For a robot that presses its wheels on opposite walls of 75 to 100 mm pipe, design the tread of a driven wheel. Measured along the axle from the robot's middle, the metal hub is a dome of 32.5 mm spherical radius from 22.5 to 29, where it ends in a flat face with an 8 mm washer and a screw at its centre. The wheel rolls on a 25 mm radius, carries about 28 N on wet, dirty steel or plastic, and together with its twin on the same axle must be able to turn in any direction inside a 70 mm sphere; yearly need, 80.

Grip on wet walls calls for rubber, and the free turning calls for a domed outside. The tread is moulded in NBR and bonded to the hub.

Its outer face lies on a sphere of 34 mm radius, concentric with the hub's dome. The rubber is therefore an even 1.5 mm thick, and the wheel pair turns inside 68 mm. At the inner edge a band only 0.5 mm wide runs at the full 25 mm radius. In a straight pipe the wheel rolls on the line where band and dome meet.

The rubber folds over the hub's flat face, with a 2 mm round between dome and flat, so the wheel's side can rub on the wall too. A 10 mm hole leaves 1 mm round the washer. Both faces narrow outward, so a two-part mould opens along the axle without slides.

The model, in build123d:

```python
"""Tyre."""

from math import sqrt
from build123d import *

WHEEL_R, RIM_X, DOME_R = 25, 22.5, 34
TYRE_T = 1.5
TYRE_BLEND = 2
HUB_X = 29                       # outer face of the dish
TYRE_HOLE = 10


def outline(points, plane=Plane.XZ):
    """A closed sketch through points; a third number bends the edge to that point into an arc of that radius."""
    with BuildSketch(plane) as sketch:
        with BuildLine():
            for a, b in zip(points, points[1:] + points[:1]):
                RadiusArc(a[:2], b[:2], b[2]) if len(b) > 2 else Line(a[:2], b[:2])
        make_face()
    return sketch.sketch


def on_dome(r, x):
    return sqrt(r ** 2 - x ** 2), x


DISH_OUT = DOME_R - TYRE_T
TYRE_X = HUB_X + TYRE_T


def tyre_section(hole):
    blend = on_dome(DOME_R - TYRE_BLEND, TYRE_X - TYRE_BLEND)                   # centre of the round between dome and flat
    return [(hole / 2, HUB_X), on_dome(DISH_OUT, HUB_X), (*on_dome(DISH_OUT, RIM_X), DISH_OUT), (WHEEL_R, RIM_X), (WHEEL_R, on_dome(DOME_R, WHEEL_R)[0]),
            (*(v * DOME_R / (DOME_R - TYRE_BLEND) for v in blend), -DOME_R), (blend[0], TYRE_X, -TYRE_BLEND), (hole / 2, TYRE_X)]


section = tyre_section(TYRE_HOLE)

with BuildPart() as part:
    revolve(outline(section), Axis.Z)

result = part.part
```
